The indicator electrode of a titration cell senses free iodine between two platinum pins, and this is the tube that holds them in the liquid. Heights are from the mouth of the vessel's 14/20 ground socket (14.5 mm at the mouth, tapering 1:10 over 20 mm). The liquid's surface is 54 mm below, a spinning stir bar's top 75 mm below and to one side, and the vessel's floor 82 mm below. A bead 7.6 mm across and 5 mm long, with pins projecting 5 mm, will be fused into the lower end. Its copper leads run up the inside and end 14 mm above the mouth, where a cap with an 11.3 mm bore is glued on. The electrode is pushed home and pulled out with up to 10 N, lives in iodine and methanol, and is dried at 60 °C. Make 1,500 a year.

Platinum settles the glass. It expands by about 9 ppm/K, and soda-lime glass nearly matches it, where borosilicate at 3.3 would crack round the pins. I draw the tube on a glass lathe, tool the cone, anneal and grind it, then anneal again once the bead is in.

The stem is 10 mm across with a 1.2 mm wall, so its bore takes the 7.6 mm bead. It reaches 68 mm below the mouth: the foot is 14 mm under the surface, and the pin tips at 73 mm stay 9 mm off the floor.

The ground cone runs from 20 mm below the mouth to 1 mm above it, so that it wedges on its taper before anything else touches. The bore widens inside the cone to keep the wall near 1.7 mm, which helps it cool evenly. Above, an 11 mm spigot ends at 12 mm. It enters the cap with 0.15 mm for glue, and the leads stand 2 mm proud for soldering.

The part in OpenSCAD (millimetres):

```openscad
// Indicator stem.

$fn = 96;

NS14 = [14.5, 20];
STEM_D = 10;
STEM_L = 68;
SPIGOT_H = 12;
THIN_GLASS = 1.2;

r = STEM_D / 2;
length = NS14[1];
spigot = (STEM_D + 1) / 2;

// Radius of a ground joint at z above its mouth.
function taper(joint, z) = (joint[0] + z / 10) / 2;

outer = [
    [r, -STEM_L],
    [r, -length - 2],
    [taper(NS14, -length), -length],
    [taper(NS14, 1), 1],
    [spigot, 2.5],
    [spigot, SPIGOT_H]
];

inner = [
    [r - THIN_GLASS, -STEM_L - 1],
    [r - THIN_GLASS, -length - 1.5],
    [r - 0.4, -length + 1],
    [r + 0.5, -0.5],
    [spigot - THIN_GLASS, 1.8],
    [spigot - THIN_GLASS, SPIGOT_H + 1]
];

// The solid between a profile of [r, z] points and the z axis.
module turned(profile) {
    first = profile[0];
    last = profile[len(profile) - 1];
    rotate_extrude()
        polygon(concat([[0, first[1]]], profile, [[0, last[1]]]));
}

difference() {
    turned(outer);
    turned(inner);
}
```
